When power fails, a 4 mm steel pin drops beside a robot's motor shaft, 30 mm from its centre, and must catch a wheel within a sixth of a turn. The wheel sits loose on the 28 mm shaft between two friction washers 38 mm across, which let it slip after the blow. At top speed the pin strikes with an estimated 1,700 N. The pin ends 3.5 mm above the lower washer's underside when lifted and drops by 3 mm; the washers are 1 mm thick, and over the wheel the pin's guide starts level with the lifted pin's end. The guide's foot reaches down beside the wheel, 33 mm from the shaft's centre. Build 18,000 a year.

Catching within 60° calls for six arms. They reach to 32 mm radius, so the pin's full width meets them.

The blow bends each arm like a short cantilever. A parallel arm would be stressed most at its root, so I taper it from 8 mm at the hub to 3 mm at the tip, which spreads the bending evenly. Blends of 8 mm radius lead into the hub. Where the blends end, the arm is 6.4 mm wide and 2 mm thick, with 6.9 mm to the pin's centre: 1,700 N x 6.9 mm / 13.7 mm³ is about 860 MPa. That asks for hardened spring steel with a yield near 1,250 MPa, and a test of repeated blows.

The hub is 38 mm across, as wide as the washers, so the whole friction face is used. Its 28.2 mm bore turns freely on the shaft. The outline is flat, so a compound die stamps it in one stroke.

The model, in CadQuery:

```python
"""Arm star wheel."""

import cadquery as cq
import math

ARM_SHAFTING = dict(
    seat=28,  # of the wave generator and of the brake, and the thread of the brake nut
    pin_r=30,  # axis to the brake pin
    star_root=8,  # width of the star wheel's arms at its hub, and radius of their blends
)
FRICTION_W = 5
STAR_T = 2
STAR_ARMS = 6
STAR_TIP_W = 3
PIN_D = 4


def make_star_wheel(seat, pin_r, star_root):
    """Its tapered arms bend evenly under the blow of the brake pin. z = 0 is the wheel's underside, 1 mm above that of the lower washer."""
    hub, tip = seat / 2 + FRICTION_W, pin_r + PIN_D / 2
    heel = star_root + (star_root - STAR_TIP_W) * hub / (tip - hub)

    arm = (
        cq.Workplane("XY")
        .polyline([(0, -heel / 2), (tip, -STAR_TIP_W / 2), (tip, STAR_TIP_W / 2), (0, heel / 2)])
        .close()
        .extrude(STAR_T)
    )
    star = cq.Workplane("XY").circle(hub).extrude(STAR_T)
    for i in range(STAR_ARMS):
        star = star.union(arm.rotate((0, 0, 0), (0, 0, 1), i * 360 / STAR_ARMS))

    star = (
        star.edges("|Z")
        .filter(lambda e: math.hypot(e.Center().x, e.Center().y) < hub + 1)
        .fillet(star_root)
    )
    star = (
        star.edges("|Z")
        .filter(lambda e: math.hypot(e.Center().x, e.Center().y) > tip)
        .fillet(1)
    )
    star = star.faces(">Z").workplane(origin=(0, 0, 0)).hole(seat + 0.2)
    return star.rotate((0, 0, 0), (0, 0, 1), 180 / STAR_ARMS)


result = make_star_wheel(**ARM_SHAFTING)
```
